Design the face of a tilting control panel for a therapy machine, 2,000 a year. Measure right and up from where the panel's hinge axis crosses the machine's middle plane. The back half joins on a plane through that axis, with 2.9 mm tapping screws from behind. Its rebate takes a 3 mm lip, except round the lug and on the left edge below 126 mm, where its sockets are. The touchscreen is 165 × 100 × 6 mm, with 154 × 86 mm active, centred at (16, 99). A stop button with a 16 mm thread sits at (-48, 32.5), a power button with an 8 mm thread at (85, 157), and a 3 mm lamp at (73, 159). A hinge shaft 20 mm across comes in from the right along the axis and ends at -66; the back half is screwed to it, and the face only closes over it. To the right of -30 mm, nothing may hang below 30 mm. The hinge slips at 8 N m, between stops 10° back from its working tilt and 105° toward the user. The face is wiped daily.

The shaft is held only at the left, so the housing grows a lug there, 54.5 mm wide. On this half the lug is hollow: a half-round notch for the 20 mm shaft, in its 2.5 mm right wall, closes over the shaft but doesn't grip it. The back half carries the load. The lug ends in a 20 mm round about the axis, so it turns without needing extra room. At the top edge, 168 mm up, the hinge slips at about 48 N, which limits what a push can do to the lug only between the stops. A push on the screen meets the rear stop after 10°, and from there the lug takes all of it, so the joined halves must be load-tested against that stop before release.

PC-ABS V0 is moulded with 2.5 mm walls. The window measures 155 × 87 mm, 0.5 mm clear of the active area all round. Ribs 3 mm high locate the screen with 0.2 mm at each side, so it is glued in straight without a jig.

Four bosses with 2.3 mm holes take the screws from behind and keep screw heads off the face. Holes 14 mm deep would hold the screws, but end 3.5 mm short of the face wall and leave solid lumps 6 mm thick that show as sink marks. Cored 17.5 mm deep, just to the wall's inside, the bosses would still stand on the 2.5 mm face with walls 2.2 mm thick, enough to mark it faintly. So the holes are 18.2 mm deep, and a groove 0.7 mm deep rings each boss's foot. The face is 1.8 mm thick there, and the thickest spot under a boss's wall measures about 2.5 mm, like the face around it. All openings face the user or lie open at the parting, so the mould needs no slide.

The model, in build123d:

```python
"""Display front."""

import functools
import math
from build123d import *

WALL = 2.5
DRAFT = 1.5
LIP_HIGH = 3
PIVOT_D = 20
PIVOT_END_W = -66
PANEL_LEFT, PANEL_RIGHT, PANEL_BOTTOM, PANEL_TOP, PANEL_HALF, PANEL_CORNER, LUG_EDGE = -85, 115, 31, 168, 20, 15, -30.5
PANEL_FRONT_EDGE, PANEL_BACK_EDGE, FACE_SEAM, FACE_SEAM_END = 3, 10, (3.8, 0.6, 0.4), 10  # the seam round its face: inset, width, depth
SCREEN_AT, SCREEN, SCREEN_MODULE = (16, 99), (154, 86), (165, 100, 6)  # 7 inch
STOP_AT, POWER_AT, LAMP_AT = (-48, 32.5), (85, 157), (73, 159)
PANEL_SCREWS = [(-74, 157), (105, 155), (105, 43), (-20, 41)]
BOSS_GROOVE = (9.5, 0.7)  # round each boss's foot, against sink marks: outside diameter, and depth into the face wall
PORTS_Y, PORTS_WIDE = (110, 88), (16, 8)  # USB type A, and a 3.5 mm jack for the serial port


def polar(r, angle, centre=(0, 0)):
    return centre[0] + r * math.cos(math.radians(angle)), centre[1] + r * math.sin(math.radians(angle))


def turn(point, angle, centre=(0, 0)):
    """A point turned about the origin, then shifted to centre."""
    return polar(math.hypot(*point), math.degrees(math.atan2(point[1], point[0])) + angle, centre)


def corners_of(size, centre=(0, 0), angle=0):
    return [turn((i * size[0] / 2, j * size[1] / 2), angle, centre) for i, j in ((-1, -1), (1, -1), (1, 1), (-1, 1))]


def wrap(circles, inset=0):
    """A closed run of tangents and arcs, anticlockwise round circles (x, y, r); r < 0 is a hollow, r = 0 a corner."""
    circles = [(x, y, r - inset) for x, y, r in circles]
    pairs = list(zip(circles, circles[1:] + circles[:1]))
    normals = [math.degrees(math.atan2(b[1] - a[1], b[0] - a[0]) - math.acos((a[2] - b[2]) / math.dist(a[:2], b[:2]))) for a, b in pairs]
    edges = []
    for k, (a, b) in enumerate(pairs):
        before, after = normals[k - 1], normals[k]
        swing = (after - before) % 360 if a[2] > 0 else -((before - after) % 360)
        if a[2]:
            edges.append(Edge.make_three_point_arc(*(polar(a[2], before + swing * f, a) for f in (0, 0.5, 1))))
        edges.append(Edge.make_line(polar(a[2], after, a), polar(b[2], after, b)))
    return Wire(edges)


def outline(circles, inset=0):
    return Face(wrap(circles, inset))


def filleted(corners):
    """The circles of an anticlockwise polygon whose corners are (x, y) or (x, y, radius)."""
    circles = []
    for k, corner in enumerate(corners):
        here, r = Vector(*corner[:2]), corner[2] if len(corner) > 2 else 0
        back, on = ((Vector(*corners[(k + i) % len(corners)][:2]) - here).normalized() for i in (-1, 1))
        centre = here + (back + on) * (r / abs(on.cross(back).Z) if r else 0)
        circles.append((centre.X, centre.Y, math.copysign(r, on.cross(back).Z)))
    return circles


def polygon(corners):
    return outline(filleted(corners))


def rod(d, start, end, at=(0, 0), draft=0):
    """A cylinder along Z, d across at its start; with draft it widens toward its end."""
    plane, long = Plane((*at, start), z_dir=(0, 0, math.copysign(1, end - start))), abs(end - start)
    if draft:
        return Solid.make_cone(d / 2, d / 2 + long * math.tan(math.radians(draft)), long, plane)
    return Solid.make_cylinder(d / 2, long, plane)


def bore(d, start, way, long):
    return Solid.make_cylinder(d / 2, long, Plane(tuple(start), z_dir=tuple(way)))


def box(x, y, z):
    return Solid.make_box(x[1] - x[0], y[1] - y[0], z[1] - z[0], Plane((x[0], y[0], z[0])))


def prism(face, start, end):
    return Solid.extrude(face.moved(Pos(0, 0, start)), (0, 0, end - start))


def skin(circles, high, edge, inset=0, draft=DRAFT):
    """A drafted body on an outline, with its upper edge rounded."""
    with BuildPart() as body:
        extrude(outline(circles, inset), high - inset, taper=draft)
        fillet(body.edges().group_by(Axis.Z)[-1], edge - inset)
    return body.solid()


def sided(shape, side):
    return shape if side > 0 else shape.mirror(Plane.XY)


def lip(circles):
    """The locating lip, which stands past the parting into the back half."""
    return prism(Face(wrap(circles, WALL / 2 + 0.1), [wrap(circles, WALL)]), 0, -LIP_HIGH)


PANEL_CORNERS = [(PANEL_LEFT, -60, PANEL_CORNER), (LUG_EDGE, -60, PANEL_CORNER), (LUG_EDGE, PANEL_BOTTOM, 1.5), (PANEL_RIGHT, PANEL_BOTTOM, PANEL_CORNER),
                 (PANEL_RIGHT, PANEL_TOP, PANEL_CORNER), (PANEL_LEFT, PANEL_TOP, PANEL_CORNER)]
PANEL = filleted(PANEL_CORNERS)


@functools.cache
def panel_skin(side, inset=0):
    """The front (1) or back (-1) half; its lug ends in a round about the pivot."""
    r = PANEL_HALF - inset
    with BuildPart() as body:
        add(skin(PANEL, PANEL_HALF, PANEL_FRONT_EDGE if side > 0 else PANEL_BACK_EDGE, inset))
        past = Wire([Edge.make_three_point_arc((0, 0, r), (0, *polar(r, 135)), (0, -r, 0)), *Wire.make_polygon([(0, -r, 0), (0, -r, -1), (0, -70, -1), (0, -70, 25), (0, 0, 25), (0, 0, r)], False).edges()])
        extrude(Face(past), 100, both=True, mode=Mode.SUBTRACT)
    return sided(body.solid(), side)


def panel_lip_line():
    """Where the lip runs: along the top, the right and the bottom, and down the left edge only to above the back's sockets. The lug has none."""
    return box((-100, 130), (PORTS_Y[0] + PORTS_WIDE[0], 180), (-5, 5)).fuse(box((-20, 130), (0, 180), (-5, 5)))


def panel_front_holes():
    through = (PANEL_HALF - WALL, PANEL_HALF + 1)
    window = prism(polygon([(*p, 1) for p in corners_of((SCREEN[0] + 1, SCREEN[1] + 1), SCREEN_AT)]), *through)
    return [window, rod(16.2, *through, STOP_AT), rod(8.2, *through, POWER_AT), rod(3.1, *through, LAMP_AT)]


def face_seam():
    inset, wide, deep = FACE_SEAM
    face = filleted([(PANEL_LEFT, FACE_SEAM_END - inset, inset + 2), (LUG_EDGE, FACE_SEAM_END - inset, inset + 2), *PANEL_CORNERS[2:]])
    return prism(Face(wrap(face, inset), [wrap(face, inset + wide)]), PANEL_HALF - deep, PANEL_HALF + 1)


def pivot_seat():
    return bore(PIVOT_D, (PIVOT_END_W - 1, 0, 0), (1, 0, 0), 45)


inside = PANEL_HALF - WALL
bosses = [rod(6, 0, PANEL_HALF, at, 0.75) for at in PANEL_SCREWS]
with BuildPart() as front:
    add(panel_skin(1))
    add(panel_skin(1, WALL).cut(*bosses), mode=Mode.SUBTRACT)
    add(lip(PANEL) & panel_lip_line())
    with BuildSketch(Plane.XY.offset(inside)):  # ribs that locate the screen
        with Locations(SCREEN_AT):
            with GridLocations(SCREEN_MODULE[0] + 1.9, 0, 2, 1):
                Rectangle(1.5, 60)
            with GridLocations(0, SCREEN_MODULE[1] + 1.9, 1, 2):
                Rectangle(50, 1.5)
    extrude(amount=-3)
    floor = inside + BOSS_GROOVE[1]  # the screw holes end level with the grooves
    add([*panel_front_holes(), face_seam(), pivot_seat(), *(rod(2.3, 0, floor, at, -0.5) for at in PANEL_SCREWS)], mode=Mode.SUBTRACT)
    add([rod(BOSS_GROOVE[0], inside, floor, at, -DRAFT).cut(boss) for at, boss in zip(PANEL_SCREWS, bosses)], mode=Mode.SUBTRACT)

result = front.part
```
